Forty times a year we need the body of a spring balancer that pulls on a robot's arm with up to 64 kN. Coil springs 305 mm across lie inside it, and a piston with a 324.3 mm guide band slides about 240 mm along it, starting at the ring's end; a head is welded into one end, and a ring 63 mm long over the other. The balancer swings on two journals welded to its sides 110 mm from the ring's end, between bearing ears 390 mm apart, and from the journals' axis to the head's end it measures 520 mm.

The springs push the head away from the journals, so the wall between them is pulled with 64 kN. With 343 outside and 324.5 inside it has 9,700 mm² of steel, only 6.6 N/mm². The 9.25 mm wall is there for the journals, which bend it locally. I can't work that out in a line, so the first one gets strain gauges.

I saw S355 tube to 630 mm and turn the outside, so that the ring fits over it closely. Each journal gets a milled round seat, 40 across and 4 deep, that centres it for welding. The seats are blind: 5 mm of wall stays under them, and the piston's guide band never crosses a hole.

Welding pulls the bore out of round. So it is honed to 324.5 last, which leaves 0.2 mm of play for the guide band.

CAD program (build123d, mm):

```python
"""Balancer tube."""

from collections import namedtuple
from functools import cache
from build123d import *

CUT = Mode.SUBTRACT
X = Vector(1, 0, 0)
Y = Vector(0, 1, 0)
SIDES = (-1, 1)  # one journal on each


def facing(way, x=0, y=0, z=0, across=None):
    """The plane through a point that looks along way."""
    return Plane((x, y, z), across or (Y if abs(way.X) > 0.5 else X), way)


Seat = namedtuple("Seat", "at d height bore")  # a machined round: floor, diameter, depth, and any hole inside it
Pad = namedtuple("Pad", "at length width")  # a machined flat
LEAD = 0.8  # lead-in chamfers
STOCK = 4  # depth of the journals' seats
CAN_D = 343
CAN_BORE = 324.5
CAN_X = (-110, 520)


def outline(points):
    """A polygon; a third number rounds that corner."""
    with BuildSketch() as sketch:
        Polygon(*[p[:2] for p in points], align=None)
        for x, y, radius in (p for p in points if len(p) > 2):
            fillet(sketch.vertices().sort_by_distance((x, y, 0))[0], radius)
    return sketch.sketch


def slab(shape, z0, z1, at=Plane.XY, mode=Mode.ADD, edge=0):
    """Extrudes a sketch or an outline from z0 to z1, with its two rims rounded by edge."""
    sketch = outline(shape) if isinstance(shape, list) else shape
    with BuildPart() as prism:
        extrude(at.offset(z0) * sketch, z1 - z0, dir=at.z_dir)
        if edge:
            rims = prism.edges().group_by(Axis(at.origin, at.z_dir))
            fillet(rims[0] + rims[-1], edge)
    add(prism.part, mode=mode)


def oblong(x0, x1, y0, y1, *radius):
    return [(x0, y0, *radius), (x1, y0, *radius), (x1, y1, *radius), (x0, y1, *radius)]


def centred(length, width, *radius):
    return oblong(-length / 2, length / 2, -width / 2, width / 2, *radius)


def turned(points, at=Plane.XY, mode=Mode.ADD):
    """Revolves a profile of (radius, z) about the plane's normal."""
    revolve(Plane(at.origin, at.x_dir, -at.y_dir) * outline(points), Axis(at.origin, at.z_dir), mode=mode)


def disc(d, z0, z1, at=Plane.XY, mode=Mode.ADD, spots=((0, 0),)):
    add([Solid.make_cylinder(d / 2, z1 - z0, Plane(at.location * Pos(x, y, z0))) for x, y in spots], mode=mode)


def machined(seats):
    for seat in seats:
        if isinstance(seat, Pad):
            slab(centred(seat.length, seat.width), 0, STOCK, seat.at, CUT)
        elif seat.height > STOCK:
            r, h = seat.d / 2, seat.height
            turned([(0, 0), (r, 0), (r, h - LEAD), (r + LEAD, h), (0, h)], seat.at, CUT)
        else:
            disc(seat.d, 0, seat.height, seat.at, CUT)


TRUNNION_SEATS = [Seat(facing(X * side, side * (CAN_D / 2 - STOCK)), 40, STOCK, 0) for side in SIDES]  # blind, so that the piston's way is unbroken


@cache
def make_balancer_tube():
    """It is turned outside for ring and trunnions, and honed inside once they are welded on."""
    with BuildPart() as tube:
        with BuildSketch(Plane.XY.offset(CAN_X[0])):
            Circle(CAN_D / 2)
            Circle(CAN_BORE / 2, mode=CUT)
        extrude(amount=CAN_X[1] - CAN_X[0])
        machined(TRUNNION_SEATS)
    return tube.part


result = make_balancer_tube()
```
